- Electromagnet body of a spring-applied motor brake; also seats the rear bearing.
- Datum: front pole face and axis; z rearward, mm.
- It pulls a steel armature (bore 22.6, outside 49.4) across 0.15, or 0.25 when worn, against six springs: 3 dia, 10.6 free, 80 N in all at 7.65 long.
- Coil: 28.9 inside, 39.1 outside, 11.9 long, under 0.4 of resin.
- Bearing: 22 dia, z 7.2 to 13.2; must slide endways. Spring washer behind it. Load 99 N.
- Bracket: bore 49, floor at z 14.8; 2 mm dowel at (22, 0); M2.5 screws at radius 22, 90/210/330°.
- In front: M2 screws at radius 22, 30/150/270°, each through a spacer, 4 dia, that stands on the pole face.
- Terminal block, 6.4 wide, centred at (8.3, 21.2), back at z 2.6.
- Brake torque 0.94 N m; 120 °C. 100,000 a year.

One ring has to carry flux, springs and a bearing. Soft iron powder gives the magnetic path, and pressing forms the deep coil window without swarf. The sintered blank is then drilled, and ground on faces, rim and bore.

The window runs from 28.6 to 39.4 mm and is 12.4 mm deep. That leaves a 2.4 mm back, whose section at the inner pole is π x 28.6 x 2.4 = 216 mm², close to the pole's own area.

The bore is 22.01 mm, so the bearing can slide. The rim is 48.96 mm, for a close fit in the bracket.

Six pockets, 3.3 mm wide and 7.5 mm deep, sit at radius 22 mm, turned to miss the screws. With the 0.15 mm gap they give the springs their 7.65 mm. The walls beside them are thin: 0.65 mm toward the coil, and about 0.5 mm at the chamfered rim.

Screw threads are blind, 5.5 mm deep. A slot 2.6 mm deep takes the terminal block and the coil's ends.

The part in FreeCAD (millimetres):

```python
"""Brake yoke."""

import math
import FreeCAD as App
import Part
from FreeCAD import Vector

HOUSING_AT = 42
BRACKET_AT = 51
PITCH = {2: 0.4, 2.5: 0.45, 3: 0.5, 5: 0.8}
LEAD = 0.3
DOWEL_D = 2
DOWEL_DRILL = 1.9
DOWEL_DEEP = 4
REAR_BEARING = (10, 22, 6)
REAR_BEARING_AT = 58.9
REAR_SEAT_D = REAR_BEARING[1] + 0.01
WAVE_HIGH = 1.6
WAVE_AT = REAR_BEARING_AT + REAR_BEARING[2]
LAM_T, LAMS, STACK_AT = 0.5, 37, 16.6
STACK = LAM_T * LAMS  # length of the motor's stator core, from which the terminal block's place is reckoned
OUTER_LIP = 4.6
COLLAR_T = 0.5
BOARD_T = 1
RING_AT = STACK_AT + STACK + OUTER_LIP + COLLAR_T
YOKE_END = WAVE_AT + WAVE_HIGH
YOKE_T = 14.8
YOKE_AT = YOKE_END - YOKE_T
YOKE_D = 49
YOKE_PLAY = 0.04
YOKE_LEAD = 0.5
WINDOW_ID = 28.6
WINDOW_OD = 39.4
WINDOW_DEEP = 12.4
BRAKE_R = 22  # circle of the springs, spacers and screws
SPACER_FIRST, SPRING_FIRST, YOKE_SCREW_FIRST = 30, 45, 90
SPRINGS = 6
SPRING_POCKET_D, SPRING_POCKET_DEEP = 3.3, 7.5
YOKE_TAP, YOKE_DRILL = 5.5, 6.8
YOKE_DOWEL_XY = (BRAKE_R, 0)
HOUSING_L = BRACKET_AT - HOUSING_AT
POWER_X = 1.8
POWER_AT = HOUSING_AT + HOUSING_L / 2
BRAKE_PINS = (5.2, 7.8)
FORK_NOSE = POWER_AT - RING_AT - BOARD_T
CONNECTOR = (6.4, 2.4, 2.5)
CONNECTOR_X, CONNECTOR_AT = POWER_X + sum(BRAKE_PINS) / 2, POWER_AT + FORK_NOSE
LEAD_SLOT_Y = 15
LEAD_SLOT_DEEP = CONNECTOR_AT + CONNECTOR[2] - YOKE_AT
UP, DOWN = Vector(0, 0, 1), Vector(0, 0, -1)


def polar(r, degrees):
    return r * math.cos(math.radians(degrees)), r * math.sin(math.radians(degrees))


def circle_of(r, count, first=0):
    return [polar(r, first + 360 * k / count) for k in range(count)]


def half_section(points):
    """A face of (r, z) points, to revolve about z."""
    corners = [Vector(r, 0, z) for r, z in points]
    return Part.Face(Part.makePolygon(corners + corners[:1]))


def ring_section(inner, outer, z0, z1):
    return half_section([(inner / 2, z0), (outer / 2, z0), (outer / 2, z1), (inner / 2, z1)])


YOKE_RIM = [((YOKE_D - YOKE_PLAY) / 2 - LEAD, 0), ((YOKE_D - YOKE_PLAY) / 2, LEAD), ((YOKE_D - YOKE_PLAY) / 2, YOKE_T - LEAD), ((YOKE_D - YOKE_PLAY) / 2 - LEAD, YOKE_T)]
YOKE_BORE = [(REAR_SEAT_D / 2 + YOKE_LEAD, 0), (REAR_SEAT_D / 2, YOKE_LEAD), (REAR_SEAT_D / 2, YOKE_T)]
SPRING_SEATS = circle_of(BRAKE_R, SPRINGS, SPRING_FIRST)

yoke = half_section([*YOKE_RIM, *reversed(YOKE_BORE)]).revolve(Vector(0, 0, 0), UP, 360)
yoke = yoke.cut(ring_section(WINDOW_ID, WINDOW_OD, 0, WINDOW_DEEP).revolve(Vector(0, 0, 0), UP, 360))

for x, y in SPRING_SEATS:
    yoke = yoke.cut(Part.makeCylinder(SPRING_POCKET_D / 2, SPRING_POCKET_DEEP, Vector(x, y, 0), UP))

for x, y in circle_of(BRAKE_R, 3, SPACER_FIRST):
    yoke = yoke.cut(Part.makeCylinder(2 / 2, YOKE_TAP, Vector(x, y, 0), UP))
    yoke = yoke.cut(Part.makeCylinder((2 - PITCH[2]) / 2, YOKE_DRILL, Vector(x, y, 0), UP))

for x, y in circle_of(BRAKE_R, 3, YOKE_SCREW_FIRST):
    yoke = yoke.cut(Part.makeCylinder(2.5 / 2, YOKE_TAP, Vector(x, y, YOKE_T), DOWN))
    yoke = yoke.cut(Part.makeCylinder((2.5 - PITCH[2.5]) / 2, YOKE_DRILL, Vector(x, y, YOKE_T), DOWN))

dowel_at = Vector(*YOKE_DOWEL_XY, YOKE_T)
yoke = yoke.cut(Part.makeCylinder(DOWEL_D / 2, DOWEL_DEEP + LEAD, dowel_at, DOWN))
yoke = yoke.cut(Part.makeCylinder(DOWEL_DRILL / 2, DOWEL_DEEP + 1, dowel_at, DOWN))

yoke = yoke.cut(Part.makeBox(CONNECTOR[0], YOKE_D / 2, LEAD_SLOT_DEEP, Vector(CONNECTOR_X - CONNECTOR[0] / 2, LEAD_SLOT_Y, 0)))

result = yoke.removeSplitter()
Part.show(result)
```
